In a robot joint this part lines up stator, rear shaft bearing and brake, 1,500 times a year. From the front bearing plate's flat face, whose 87.99 mm ring stands 2 mm up, the stator spans 2 to 28 mm with its 85 mm steel stack at 6 to 24; a 30 × 42 × 7 mm bearing on the 30 mm shaft starts at 30, with a 160 N wave spring 1.5 mm high behind it, and the brake, 80 mm across with a 40 mm centring bore and three M3 screws every 120° from 0° on a 70 mm circle, starts at 40. The housing, bored 110 mm, clamps at 5 mm with 92 mm free behind; eight M4 screws 15° either side of the axes, four M3 at 45° and a 3 mm dowel at 270° pass on a 102 mm circle, leads leave at 210°, and the hot motor gives 1.9 N m.

Everything here must share one axis, so I turn a flanged cup from 6061 and bore pilot, stator seat and bearing seat in one chucking. Aluminium also carries the stator's heat to the clamped flange.

The body is 91 mm across, which passes the 92 mm opening and leaves 3 mm of wall round the stator. The rear of the seat is 0.09 mm tight and centres the shrunk-in stack. But aluminium outgrows steel by about 0.001 mm per kelvin here, so the grip is gone after some 90 K. The front of the seat is therefore 0.16 mm loose for epoxy. Over 7.2 mm at 2 MPa it holds π × 85 × 7.2 × 2 × 0.0425 = 160 N m.

The bearing seat is 42.01 mm, free to slide under the spring. A 39.97 mm nose centres the brake, and an 18 mm notch lets the leads out. The M3 heads are countersunk, flush under the housing's ledge.

CAD program (build123d, mm):

```python
"""Large motor carrier. The front bearing plate's flat face lies at z = 58, and z runs toward the brake."""

import math
from collections import namedtuple
from build123d import *

SLIP = 0.03
SNUG = 0.01
PILOT_PLAY = 0.08
EPOXY = 0.16
LEAD_IN = 0.5
PRESS = 0.02
PITCH = {2: 0.4, 2.5: 0.45, 3: 0.5, 4: 0.7, 5: 0.8, 6: 1, 8: 1.25, 12: 1}  # coarse, but for M12 x 1
CLEAR = {2.5: 2.9, 3: 3.4, 4: 4.5, 5: 5.5, 6: 6.6, 8: 9}
SINK = {3: 6.72, 4: 8.96}  # ISO 10642
SUNK = 0.2  # how far above the face a countersink's cutter starts
WEAR_T = 0.4
SPIGOT_RELIEF = 0.3
BOARD_T = 1.6
STANDOFF_H = 8
SPRING_H = 1.5
SHAFT_SEAL_H = 4
CARRIER_H = 9
BRACKET_T = 1.5
CORNERS = (45, 135, 225, 315)
HOUSING_ANGLES = (15, 75, 105, 165, 195, 255, 285, 345)
BRAKE_ANGLES = (0, 120, 240)
CARRIER_DOWEL = 270
HUB_LIP = 0.8
TAIL_BEARING_W = 4
TRACK_GAP = 1.4
SHIM_T = 0.5
CUP_PILOT_H = 2


class Size:
    """One size of joint. z runs from the turning seam to the cap, x along the branch."""

    def __init__(self, **sizes):
        vars(self).update(sizes)
        self.neck_d = self.d - 1
        self.room_d = self.spigot_d + 1
        self.relief_d = self.spigot_d - 2 * SPIGOT_RELIEF
        self.wear_d = self.spigot_d + 2 * WEAR_T
        self.gear_end = self.gear_z + self.gear_len
        self.wave_z = self.gear_z + 3
        self.groove_z = self.wave_z - self.clip_t - 0.1
        self.groove_d = self.flats - 0.1
        self.inner_seal_z = self.gear_z - SHAFT_SEAL_H
        self.shaft_z = self.inner_seal_z + 1
        self.floor = self.gear_end + self.flange_t
        self.flange_z = self.floor + self.flange_t
        self.ledge = self.flange_z + self.flange_t + 1
        self.stator_z = self.floor + 2
        self.stack_z = self.stator_z + (self.stator_h - self.stack) / 2
        self.seal_back = self.floor - self.bearing_w - 1
        self.seal_z = self.seal_back - SHAFT_SEAL_H
        self.pilot_d = self.stator_d + 3
        self.brake_z = self.wall_z + self.bearing_w + 2 * SPRING_H
        self.brake_hub_z = self.brake_z + 1.8
        self.carrier_z = self.brake_z + self.brake_h
        self.tail_d = self.shaft_d - 1
        self.encoder_z = self.carrier_z + CARRIER_H
        self.track_z = self.encoder_z - TRACK_GAP
        self.shaft_end = self.track_z - TAIL_BEARING_W - HUB_LIP
        self.tail_z = self.shaft_end + SHIM_T + HUB_LIP
        self.tail_end = self.tail_z + TAIL_BEARING_W
        self.output_track_z = self.encoder_z + BOARD_T + TRACK_GAP
        self.drive_z = self.encoder_z + BOARD_T + STANDOFF_H
        self.bracket_z = self.drive_z + BOARD_T + STANDOFF_H + BRACKET_T
        self.cap_z = self.rear + self.ring_h
        self.bearing = self.shaft_d, self.bearing_d, self.bearing_w
        self.tail_bearing = self.tail_bore, self.tail_seat, TAIL_BEARING_W
        step = 360 // self.holes
        self.radial_angles = range(0, 360, step)
        self.spline_angles = [a + step / 2 for a in range(0, 360, step)]
        self.side = Location(Plane((self.branch, 0, self.cross), x_dir=(0, 0, 1), z_dir=(1, 0, 0)))


LARGE = Size(
    name="Large", d=117, cross=72, branch=66, blend=7, rear=136, ring_h=4, cap_h=15, cap_m=3, cap_r=53, lug_r=49.5, window=24,
    spigot_d=110, spigot_h=15, socket_d=102, throat_d=80, radial_z=9.2, holes=12, m=4, radial_l=12, pin_r=46, pin_l=10,
    gear_z=16, gear_len=37, gear_d=110, gear_r=51, spline_d=85, spline_r=38.5, spline_h=14, teeth_d=64, race_d=88, roller=4, hat_t=3, hat_d=92, wave_h=11,
    flange_t=5, carrier_d=91, hub_d=48, stator_d=85, shrink=0.09, stator_bore=53, stator_h=26, stack=18, rotor_bore=36, wall_z=88,
    motor_lead=210, brake_lead=150, lead_r=38.5, notch_r=44.5, notch_d=18, nose_d=26, inner_seal_d=34, clip_t=1.5, preload=160,
    shaft_d=30, bearing_d=42, bearing_w=7, shaft_seal_d=37, flats=27.5, tube_d=22, brake_d=80, brake_h=15, brake_bore=40, square=33, disc_d=62, post_r=35,
    track_d=44, track_room=60, tail_bore=20, tail_seat=27, drive_d=94, housing_l=25, carrier_l=20, spline_l=30, brake_l=25, rated=87, peak=157,
)
Bore = namedtuple("Bore", "place d depth kind sink")  # cut from the origin of place along its -z


def circle(r, z, angles, turn=Location()):
    """Places on a bolt circle."""
    return [Rot(0, 0, a) * Pos(r, 0, z) * turn for a in angles]


def bores(places, d, depth, kind="drill", sink=0):
    """Holes of one kind: drill, flat (a counterbore), tap or ream."""
    return [Bore(place, d, depth, kind, sink) for place in places]


def pilot(hole):
    """Diameter and depth of the drill that goes before a tap or reamer."""
    if hole.kind == "tap":
        return round(hole.d - PITCH[hole.d] + 0.001, 2 if hole.d < 3 else 1), hole.depth + 3 * PITCH[hole.d]
    return (round(hole.d) - 0.2, hole.depth + 1) if hole.kind == "ream" else (hole.d, hole.depth)


def chamfered(points):
    """An outline of (r, z) in which each corner (r, z, c) is broken by c."""
    outline = []
    for k, point in enumerate(points):
        if len(point) == 2:
            outline.append(point)
            continue
        for other in (points[k - 1], points[(k + 1) % len(points)]):
            share = point[2] / math.dist(point[:2], other[:2])
            outline.append(tuple(a + (b - a) * share for a, b in zip(point[:2], other)))
    return outline


def section(points):
    """A half section on the XZ plane."""
    return Face(Wire.make_polygon([(r, 0, z) for r, z in chamfered(points)]))


def drill(holes):
    """Cuts the holes into the part that is being built."""
    for kind in dict.fromkeys(hole[1:] for hole in holes):
        hole = Bore(None, *kind)
        (d, depth), r = pilot(hole), hole.d / 2
        mouth = [(0, SUNK), (hole.sink / 2 + SUNK, SUNK), (r, r - hole.sink / 2)] if hole.sink else [(0, 0), (r, 0)]
        run_out = [(d / 2, -hole.depth), (d / 2, -depth)] if d < hole.d else []
        point = 0 if hole.kind == "flat" else 0.3 * d
        cutter = Solid.revolve(section([*mouth, (r, -hole.depth), *run_out, (0, -depth - point)]), 360, Axis.Z)
        add([h.place * cutter for h in holes if h[1:] == kind], mode=Mode.SUBTRACT, clean=False)


def motor_carrier_profile(s):
    """A flanged cup, whose pilot, stator seat and rear bearing seat are bored in one chucking. The rear bearing floats against the wave spring; the nose centres the brake.
    The stator is shrunk in, and bonded with 150 C epoxy in the wider front of its seat: at 2 MPa that holds 160 N m however far the hot cup outgrows it."""
    lip, nose, flange, r, mouth = s.shaft_d / 2 + 1, (s.brake_bore - SLIP) / 2, (s.spigot_d - PILOT_PLAY) / 2, s.carrier_d / 2, s.floor + CUP_PILOT_H + 0.2
    glued, cup, room, seat = (s.stator_d + EPOXY) / 2, (s.stator_d - s.shrink) / 2, s.stator_d / 2 - 1, (s.bearing_d + SNUG) / 2
    step, back, floor, top = s.stack_z + 0.4 * s.stack, s.stack_z + s.stack, s.brake_z - SPRING_H, s.brake_z + 1.5
    outside = [(flange, s.floor, 0.3), (flange, s.flange_z, 0.3), (r, s.flange_z), (r, s.brake_z, LEAD_IN), (nose, s.brake_z), (nose, top, 0.3)]
    inside = [(lip, top, 0.3), (lip, floor), (seat, floor), (seat, s.wall_z, 0.3), (room, s.wall_z), (room, back), (cup, back), (cup, step + 0.4), (glued, step),
              (glued, mouth, 0.3), (s.pilot_d / 2, mouth), (s.pilot_d / 2, s.floor, 0.3)]
    return outside + inside


def motor_carrier_holes(s):
    corners, screws, dowel = (circle(s.gear_r, s.flange_z, angles) for angles in (CORNERS, HOUSING_ANGLES, [CARRIER_DOWEL]))
    return [*bores(corners, CLEAR[3], s.flange_t + 0.5, sink=SINK[3]), *bores(screws, CLEAR[s.m], s.flange_t + 0.5), *bores(dowel, 3 - PRESS, s.flange_t + 0.5, "ream")]


def lead_window_depth(s):
    return s.brake_z - s.wall_z + 3


def brake_threads(s):
    return bores(circle(s.post_r, s.brake_z, BRAKE_ANGLES), 3, s.brake_z - s.wall_z + 1, "tap")


def lead_notches(s, z, *angles):
    """The leads run back in these, inside the motor's outline, so that the housing's ledge passes over them."""
    return circle(s.notch_r, z, angles or (s.motor_lead, s.brake_lead))


s = LARGE

with BuildPart() as carrier:
    revolve(section(motor_carrier_profile(s)))
    drill(motor_carrier_holes(s) + bores(lead_notches(s, s.brake_z, s.motor_lead), s.notch_d, lead_window_depth(s), "flat") + brake_threads(s))

result = carrier.part
```
